The 35 cc engine of our training aeroplane is held by four M5 bolts to a 9 mm plywood firewall. We need spacers on those bolts to carry the engine clear of the wood.

The engine's lugs are 14 mm across and flat. The bolt holes in the firewall are 6.5 mm. The silencer reaches 13 mm further back than the lugs' rear faces, and needs at least 15 mm of air to the firewall. The bolts are tightened to about 1.5 kN each, and must stay tight through vibration at 8,500 rpm.

One more thing: the aircraft comes out tail-heavy. About 150 g is wanted at the nose, and I would rather have it in useful parts than as dead ballast. Four per aircraft, 400 a year.

The need for 150 g in the nose settles the material. In brass each spacer weighs about 39.5 g (4.65 cm³ × 8.5), so four give 158 g. In aluminium they would give about 50 g, and ballast would have to make up the rest. Brass also turns quickly from bar.

The length must be at least 13 + 15 = 28 mm. I make it 32, which leaves 19 mm of air between silencer and firewall.

Plywood is the soft part of the joint: if it crushes, the bolts go slack. So the foot is 18 mm across. Round a 6.5 mm hole it bears on 221 mm², or 6.8 MPa at 1.5 kN. A plain 14 mm end would press with 12.4 MPa. The foot is 3 mm thick and a cone leads from it to the 14 mm body, which matches the lug. The bore is 5.5 mm, and both ends are faced so that all four stand equally high.

The model, in CadQuery:

```python
"""Standoff. Its wide foot bears on the firewall; of brass, for the weight that the aircraft needs at its nose."""

import cadquery as cq

M5_CLEAR = 5.5
STANDOFF_D = 14
STANDOFF_L = 32
STANDOFF_OUTLINE = [(M5_CLEAR / 2, 0), (STANDOFF_D / 2 + 2, 0), (STANDOFF_D / 2 + 2, 3), (STANDOFF_D / 2, 7), (STANDOFF_D / 2, STANDOFF_L - 0.5), (STANDOFF_D / 2 - 0.5, STANDOFF_L), (M5_CLEAR / 2, STANDOFF_L)]

result = (
    cq.Workplane("XZ")
    .polyline(STANDOFF_OUTLINE)
    .close()
    .revolve(360, (0, 0, 0), (0, 1, 0))
)
```
